- Carries the code disc and turn magnet of a servo motor's encoder, and turns with the shaft at up to 6,000 rpm.
- Datum: end face of the shaft's tail, z = 0, rear positive.
- Shaft: 7.99 mm tail, 9.5 mm long up to a 15 mm step, with an M3 thread 10 mm deep in its end.
- Two preloaded bearings, bore 12 mm, from z = -8.1 to -0.1. A 0.2 mm shim of 13.8 mm outside diameter follows. No fit may add to their preload.
- Glass disc, bore 12 mm, 1 mm thick, front face at z = 1.7. It is shifted up to 0.2 mm to run true.
- Ring magnet, bore 9.1 mm, 2 mm thick, from z = 5.5.
- A circuit board at z = 8.2 has a 6.4 mm hole on the axis.
- Warms by some 60 K.
- 50,000 a year.

Glass, bearing rings and hub are joined rigidly, so they should grow alike. Ferritic 430 stainless comes close to both the glass and the bearing steel. The part is round throughout and is turned from bar.

The bearing seat is 11.98 mm, so the rings slide on with 0.02 mm of play and are bonded. They stop, with the shim, against a 13.8 mm collar. Behind it a 19 mm flange, 1.2 mm thick, carries the disc. The disc's seat is 11.6 mm, which leaves the 0.2 mm each way for setting. A 9 mm nose takes the magnet.

The 8 mm bore is 9 mm deep. The hub therefore rests on the shaft's end and stays 0.5 mm clear of the step. One M3 screw clamps a 2 mm web there. Its head sits in a 6 mm pocket and is reached through the hole in the board. The nose ends at z = 7.5, 0.7 mm short of that board.

The part in CadQuery (millimetres):

```python
"""Encoder hub. Of ferritic stainless steel, which grows with heat about as its bearings and the glass disc do.

z = 0 is the hub's front end, 9 mm ahead of the shaft's end face, and z points to the rear.
SHAFT_END and the other places among the constants count from the motor's mounting face.
"""

import cadquery as cq

LEAD_IN = 0.4
M3_CLEAR = 3.4
SHAFT_END = 94.5
ENCODER_BEARING, ENCODER_BEARING_Z, BONDED_FIT = (12, 18, 4), 86.4, 0.02  # two 6701, matched back to back; all four rings slide on and are bonded, so that no fit adds to the preload
ENCODER_BEARING_END = ENCODER_BEARING_Z + 2 * ENCODER_BEARING[2]
SETTING_PLAY = 0.4  # the disc is shifted true to the bearings' axis under a microscope, and bonded there
SHIM_D = 13.8
SHIM_T = 0.2
HUB_Z, HUB_BORE_D, HUB_WEB, HUB_POCKET_D = 85.5, 8, 2, 6
HUB_COLLAR_H, HUB_FLANGE_D, HUB_FLANGE_T, HUB_NOSE_D, HUB_END = 0.4, 19, 1.2, 9, 102
DISC_BORE_D = 12
DISC_Z = ENCODER_BEARING_END + SHIM_T + HUB_COLLAR_H + HUB_FLANGE_T
COUNT_MAGNET_T = 2


def round_body(*profile):
    """A body of revolution through the points (diameter, z)."""
    return (
        cq.Workplane("XZ")
        .polyline([(d / 2, z) for d, z in profile])
        .close()
        .revolve(360, (0, 0, 0), (0, 1, 0))
    )


HUB_L, HUB_BORE_L, HUB_SEAT = HUB_END - HUB_Z, SHAFT_END - HUB_Z, DISC_Z - HUB_Z
HUB_D, DISC_SEAT_D, HUB_SHOULDER = ENCODER_BEARING[0] - BONDED_FIT, DISC_BORE_D - SETTING_PLAY, HUB_SEAT - HUB_FLANGE_T - HUB_COLLAR_H
HUB_FRONT = [(HUB_D - 2 * LEAD_IN, 0), (HUB_D, LEAD_IN), (HUB_D, HUB_SHOULDER), (SHIM_D, HUB_SHOULDER), (SHIM_D, HUB_SEAT - HUB_FLANGE_T), (HUB_FLANGE_D, HUB_SEAT - HUB_FLANGE_T)]
HUB_REAR = [(HUB_NOSE_D - 2 * LEAD_IN, HUB_L), (HUB_NOSE_D, HUB_L - LEAD_IN), (HUB_NOSE_D, HUB_L - COUNT_MAGNET_T), (DISC_SEAT_D - 2 * LEAD_IN, HUB_L - COUNT_MAGNET_T),
            (DISC_SEAT_D, HUB_L - COUNT_MAGNET_T - LEAD_IN), (DISC_SEAT_D, HUB_SEAT), (HUB_FLANGE_D, HUB_SEAT)]
HUB_BORE = [(HUB_BORE_D + 2 * LEAD_IN, 0), (HUB_BORE_D, LEAD_IN), (HUB_BORE_D, HUB_BORE_L)]

hub = (
    round_body((0, HUB_BORE_L), *HUB_BORE[::-1], *HUB_FRONT, *HUB_REAR[::-1], (0, HUB_L))
    .faces(">Z")
    .workplane(origin=(0, 0, HUB_L))
    .cboreHole(M3_CLEAR, HUB_POCKET_D, HUB_L - HUB_BORE_L - HUB_WEB)
)

result = hub
```
